A hand-driven trolley carries wafers along a vacuum tunnel of 197.2 mm bore. Design the track for the last section. Lengths run from the section's entry face, heights from the tunnel axis.

- A gate's face closes the section at 785 mm. From 130 to 350 mm the bore opens into a sphere and gives no support.
- The trolley's grooved rollers run 40.5 mm either side of centre, on rails 64 mm below the axis. The grooves are 3.7 mm wide at the bottom. Loaded, the trolley weighs about 40 N.
- A 6 mm drive shaft turns at 540 mm, and a fixed 6.03 mm idler axle sits at 70.1 mm. Both cross 72 mm below the axis. Their chain hangs to 85.2 mm below the axis, and a guide 50.8 mm wide stands under its upper run.
- A 4.95 mm stop pin stands at 730 mm, 14 mm left of centre.

It must suit 5e-11 mbar, a 150 °C bake and no grease. We need four a year.

One folded channel does three jobs: its two rims are the rails, its walls hold the shaft and axle, and its floor takes the chain guide and stop pin. At four a year, laser cutting and folding need no special tooling. 304L welds to the tunnel and stands the bake.

The channel is 84 mm wide in 3.04 mm sheet, which leaves 0.35 mm each side in the roller grooves. The rims are ground to bring them level. The floor's underside is 91.7 mm below the axis, where the rounded lower corners rest in the bore. That leaves 3.4 mm under the chain.

Across the sphere the channel spans 219 mm. Counting only the two walls, I = 10,700 mm⁴, so 40 N bends it 40 × 219³ / (48 × 193,000 × 10,700) = 0.004 mm.

The shaft holes are 6.2 mm for running clearance. The axle holes are 6.0 mm, 0.03 mm under the axle, so they grip. Laser cutting doesn't hold so fine a fit: these two holes are cut at 5 mm, then drilled and reamed to 6.0 mm through both walls after folding. The track is 779 mm long and stops 3 mm short of each face, clear of the gate and the neighbouring section.

The model, in CadQuery:

```python
"""End track."""

from math import sqrt
import cadquery as cq

TUNNEL_R = 203.2 / 2
TUNNEL_RI = TUNNEL_R - 3
GATE_Y = (560, 2655, 4335)
GATE_FACES = {160: 70, 200: 80}
PREP_JOINT_Y = 3510
TRACK_W, TRACK_T, TRACK_BEND, TRACK_Z1, TRACK_END, TRACK_STOP_X = 84, 3.04, 4, -64, 3, -14
TRACK_Z0 = -sqrt((TUNNEL_RI - TRACK_BEND - TRACK_T) ** 2 - (TRACK_W / 2 - TRACK_BEND - TRACK_T) ** 2) - TRACK_BEND - TRACK_T    # its heels lie in the bore
CHAIN_PITCH = 6.35
CHAIN_Z = -72
MEDIUM_RUN = 74   # links from a knob to its idler
KNOB_Y = 4050
TRACK_STOP_Y = (12, 4240)
GATE_HALF = GATE_FACES[200] / 2
SHAFT_D = 6
TRACK_STOP_PIN = 5


def make_end_track():
    """A channel along y; the trolley's wheels run on its two rims."""
    y0, y1 = PREP_JOINT_Y, GATE_Y[2] - GATE_HALF
    length = y1 - y0 - 2 * TRACK_END
    height = TRACK_Z1 - TRACK_Z0

    inside = (
        cq.Workplane("XY", origin=(0, TRACK_END, TRACK_Z0 + TRACK_T))
        .box(TRACK_W - 2 * TRACK_T, length, height - TRACK_T, centered=(True, False, False))
        .edges("|Y and <Z")
        .fillet(TRACK_BEND)
    )
    body = (
        cq.Workplane("XY", origin=(0, TRACK_END, TRACK_Z0))
        .box(TRACK_W, length, height, centered=(True, False, False))
        .edges("|Y and <Z")
        .fillet(TRACK_BEND + TRACK_T)
        .cut(inside)
    )

    # The holes for the knob's shaft, the idler's axle and the end stop
    knob_y = KNOB_Y - y0
    idler_y = knob_y - MEDIUM_RUN * CHAIN_PITCH
    for d, y in ((SHAFT_D + 0.2, knob_y), (SHAFT_D, idler_y)):
        body = body.cut(
            cq.Workplane("YZ", origin=(0, y, CHAIN_Z)).circle(d / 2).extrude(TRACK_W, both=True)
        )
    return body.cut(
        cq.Workplane("XY", origin=(TRACK_STOP_X, TRACK_STOP_Y[1] - y0, TRACK_Z0))
        .circle(TRACK_STOP_PIN / 2)
        .extrude(TRACK_W, both=True)
    )


result = make_end_track()
```
